We need the single crossbeam that ties a desk's two side frames together and props the middle of its top. Take the datum at mid-length on the beam's axis.

Plates at the side frames face it at 515.5 mm left and right. The top's underside is 15 mm above the axis. Two M6 x 40 bolts hold the top from below, 180 mm either side of the middle, and must reach 10 mm into the board; the welded frame can be 1 mm out. On the rear side, 326.4 mm either side of the middle and 4 mm below the axis, an M8 bolt holds a diagonal brace that pushes or pulls with 340 N.

Assume that the beam alone carries 120 kg spread along it. Knees pass below, so keep it within 40 mm of the board. Quantity: 10,000 a year.

Knee room limits the depth, and a 40 mm bolt reaching 10 mm into the board sets it at 30 mm. I use square S235 tube, 30 x 30 x 1.2 mm, sawn 1,031 mm long to meet both plates.

120 kg spread along it gives 152 N m at the middle, or 126 MPa. The weaker section is at the top's bolts, where 9 mm holes pierce both the upper and lower wall: 133 N m / 905 mm³ = 147 MPa. That is still well under the 235 MPa yield, so a heavier wall would only add mass.

The 9 mm holes leave an M6 bolt 1.5 mm of float every way. For the braces, two 11 mm holes in the rear wall take M8 rivet nuts, since 1.2 mm of steel holds no useful thread. All holes are drilled in one jig.

CAD program (FreeCAD, mm):

```python
"""Beam."""

import FreeCAD as App
import Part
from FreeCAD import Vector
from math import cos, radians, sin

HEIGHT = 750
TOP_T = 18
UNDERSIDE = HEIGHT - TOP_T
FOOT_H = 18
RIVET_NUT = {6: (9, 13, 11), 8: (11, 15, 13)}  # hole, flange, length as set
FLANGE_T = 1.5
SIDE_Y = 535
RAIL = 30
TUBE_R = 3
BEAM_WALL = 1.2
RAIL_Z = UNDERSIDE - RAIL / 2
FLOAT_HOLE = 9  # each M6 top bolt floats 1.5 every way, which takes up the frame's tolerances
PLATE_T = 3
BEAM_BOLT_Y = 180
BEAM_END = SIDE_Y - RAIL / 2 - FLANGE_T - PLATE_T
LEG_W = 30
LEAN = 35
SEAT_Z = FOOT_H + FLANGE_T
TIP_Z = SEAT_Z + PLATE_T
BRACE_LEAN = 40
BRACE_AT = 550
EAR_KNEE = 17
LAP_FROM = 3
BRACE_WALL = 1.2
EYE_Z = UNDERSIDE - 19
FLAT_T = 2 * BRACE_WALL
BRACE_Z = TIP_Z + BRACE_AT * cos(radians(LEAN))
ON_EAR = App.Placement(
    Vector(EAR_KNEE, 0, PLATE_T / 2), App.Rotation(Vector(0, 1, 0), 90 - BRACE_LEAN)
).multVec(Vector(-(PLATE_T + FLAT_T) / 2, 0, LAP_FROM))
EYE_AT = (EYE_Z - BRACE_Z - ON_EAR.x) / cos(radians(BRACE_LEAN))
EAR_Y = SIDE_Y - LEG_W / 2 - FLANGE_T
EYE_Y = EAR_Y - ON_EAR.z - EYE_AT * sin(radians(BRACE_LEAN))
SIDES = (-1, 1)


def rounded_bar(w, h, r):
    bar = Part.makeBox(w, 2 * BEAM_END, h, Vector(-w / 2, -BEAM_END, -h / 2))
    long_edges = [e for e in bar.Edges if abs(e.tangentAt(e.FirstParameter).y) > 0.99]
    return bar.makeFillet(r, long_edges)


bolt_holes = [
    Part.makeCylinder(FLOAT_HOLE / 2, RAIL, Vector(0, s * BEAM_BOLT_Y, -RAIL / 2))
    for s in SIDES
]

eye_holes = [
    Part.makeCylinder(
        RIVET_NUT[8][0] / 2,
        BEAM_WALL,
        Vector(-RAIL / 2, s * EYE_Y, EYE_Z - RAIL_Z),
        Vector(1, 0, 0),
    )
    for s in SIDES
]

beam = rounded_bar(RAIL, RAIL, TUBE_R).cut(
    rounded_bar(RAIL - 2 * BEAM_WALL, RAIL - 2 * BEAM_WALL, TUBE_R - BEAM_WALL)
)
for hole in bolt_holes + eye_holes:
    beam = beam.cut(hole)

result = beam
Part.show(result)
```
